The hand lever of a switch swings 160° inside a moulded plastic housing. Design the axle it turns on.

Measured from the lever's mid-plane, the housing's outer faces are 16.1 mm to each side. Its walls are 4 mm thick, with 7.97 mm seats reamed in line. The housing is open at the back, so the inside can be reached during assembly. The lever's steel core fills the middle 5 mm and has an 8.2 mm bore. The lever must turn on the axle; the axle must not turn in the plastic.

A rod loads the core with up to 2.7 kN and the hand adds 314 N, so allow 3.01 kN in the middle. Nothing may stand more than 20 mm from the mid-plane. Expect 3,000 operations between -60 and +40 °C, with grease once a year. Quantity: 3,000 a year.

An 8 mm pin, loaded in the middle and carried by two walls, mainly has to resist bending: 3,010 / 2 × (14.1 - 1.25) / 50.3 = 384 MPa. That calls for a hardened steel, and 23MnB4 can be cold headed first and hardened afterwards. Heading forms the 11 mm head without cutting it from thicker bar.

The shank is 0.03 mm tight in both seats, and a knurl under the head bites into the right wall. So the lever's steel bore slides on steel, and the plastic does not wear.

The clip's groove starts 4.3 mm from the head. Head and clip thus hold the right wall between them, and the housing's moulded width does not affect the fit. The groove cuts the shank to 7 mm, but so close to the wall the bending is small.

The head reaches 18.2 mm from the mid-plane. The other end, which has a small dimple, stands 0.3 mm out of the left wall.

The model, in build123d:

```python
"""Lever axle. Its knurl, 3 mm long under the head, is drawn plain."""

from build123d import *

JOINT_D = 8
JOINT_HEAD = 11
JOINT_HEAD_T = 2
JOINT_END = 0.4
JOINT_CLIP = (7, 14, 0.9)
HOUSING_WALL = 4
AXLE_L, AXLE_GROOVE, DIMPLE_D, DIMPLE_DEPTH = 32.6, HOUSING_WALL + 0.3, 4, 1.2  # head and clip hold the right wall between them
UP = (Align.CENTER, Align.CENTER, Align.MIN)
DOWN = (Align.CENTER, Align.CENTER, Align.MAX)


def tube(outside, bore, length):
    with BuildPart() as piece:
        Cylinder(outside / 2, length, align=UP)
        Hole(bore / 2)
    return piece.part


def joint_pin(grip, length):
    """Headed pin with a groove for a retaining clip; the shank runs up from z = 0."""
    with BuildPart() as pin:
        Cylinder(JOINT_D / 2, length, align=UP)
        Cylinder(JOINT_HEAD / 2, JOINT_HEAD_T, align=DOWN)
        ends = pin.edges().filter_by(GeomType.CIRCLE).sort_by(Axis.Z)
        chamfer([ends[0], ends[-1]], JOINT_END)
        groove, _, width = JOINT_CLIP
        add(Pos(Z=grip) * tube(JOINT_HEAD, groove, width + 0.05), mode=Mode.SUBTRACT)
    return pin.part


with BuildPart() as axle:
    add(joint_pin(AXLE_GROOVE, AXLE_L))
    with Locations((0, 0, AXLE_L)):
        Cone(DIMPLE_D / 2 - DIMPLE_DEPTH, DIMPLE_D / 2, DIMPLE_DEPTH, align=DOWN, mode=Mode.SUBTRACT)

result = axle.part
```
